A hood with two laser scanners turns at 44 rpm on top of our inspection robot. Please design the floor that closes it and carries it on its hub.

Datum is the spin axis at the hood's lower edge. The hood has a recess 4 mm deep, from x = -54 to 72 and y = -40 to 40, with 10 mm corner radii. It has pilot holes for 2.9 mm tapping screws at x = -46 and 64, y = ±32. The hub stands on top of the floor: a 43 mm flange with four M3 threads on a 36 mm circle, at 45°. Up to the hub, the shaft is 20 mm thick. An air monitor with a 3 mm flange also stands on the floor, held by M3 × 6 screws at x = 42, y = ±18.

The turning head weighs about 1 kg. Inner pressure may reach 50 mbar, and the joint must be tight. The hood's conductive paint needs an earth. Twelve a year, outdoors in salt air.

Pressure on the floor comes to only 126 × 80 mm × 0.005 MPa = 50 N, so a flat plate is enough. I cut it by laser from 4 mm 6061, which fills the recess flush, and anodise it.

The outline is 0.3 mm smaller than the recess all round, and that gap takes the sealant. The screw holes and the shaft's hole lie inside this seal, so sealant also goes in a ring round each tapping screw, between floor and hood, and under the hub's flange. The shaft too is bedded in sealant where it meets the hub, or air would pass between them and out by the shaft's hole. The hub's screws come from below in countersinks about 1.7 mm deep, which leaves 2.3 mm of plate under each head's cone. The monitor's screws find 3 mm of thread in the plate itself, so no nuts are needed under the floor. These threads go right through, and thread locker seals them.

The hood's tapping screws pass through 3.4 mm holes and are to earth the paint through the plate; their contact through the anodising has to be tested. A 20.2 mm hole clears the shaft. Countersinks and threads are made in a jig after cutting.

CAD program (CadQuery, mm):

```python
"""Scanner base."""

import cadquery as cq

CLEAR = {3: 3.4}  # ISO 273 medium

MONITOR_LENGTH = 44
HUB_CIRCLE = 36
SCANNER_BASE_T = 4
HOOD_X = (-56, 74)
HOOD_HALF = 42
HOOD_R = 12
HOOD_MONITOR_X = 42

play = 0.3  # the gap takes the sealant
inset = 2 + play
length = HOOD_X[1] - HOOD_X[0]
middle = sum(HOOD_X) / 2
d, head = CLEAR[3], 2.24 * 3  # ISO 10642
monitor_y = MONITOR_LENGTH / 2 - 4

base = (
    cq.Workplane("XY", origin=(middle, 0, 0))
    .box(length - 2 * inset, 2 * (HOOD_HALF - inset), SCANNER_BASE_T, centered=(True, True, False))
    .edges("|Z")
    .fillet(HOOD_R - inset)
)

# Hub opening
base = base.faces(">Z").workplane(origin=(0, 0, 0)).hole(20.2)

# Hood screws
base = (
    base.faces(">Z")
    .workplane(origin=(middle, 0, 0))
    .rarray(length - 20, 2 * (HOOD_HALF - 10), 2, 2)
    .hole(d)
)

# Hub screws, sunk from below
base = (
    base.faces("<Z")
    .workplane(origin=(0, 0, 0))
    .polarArray(HUB_CIRCLE / 2, 45, 360, 4)
    .cskHole(d, head, 90)
)

# Threads for the outlet monitor's screws
base = (
    base.faces(">Z")
    .workplane(origin=(0, 0, 0))
    .pushPoints([(HOOD_MONITOR_X, -monitor_y), (HOOD_MONITOR_X, monitor_y)])
    .hole(3)
)

result = base
```
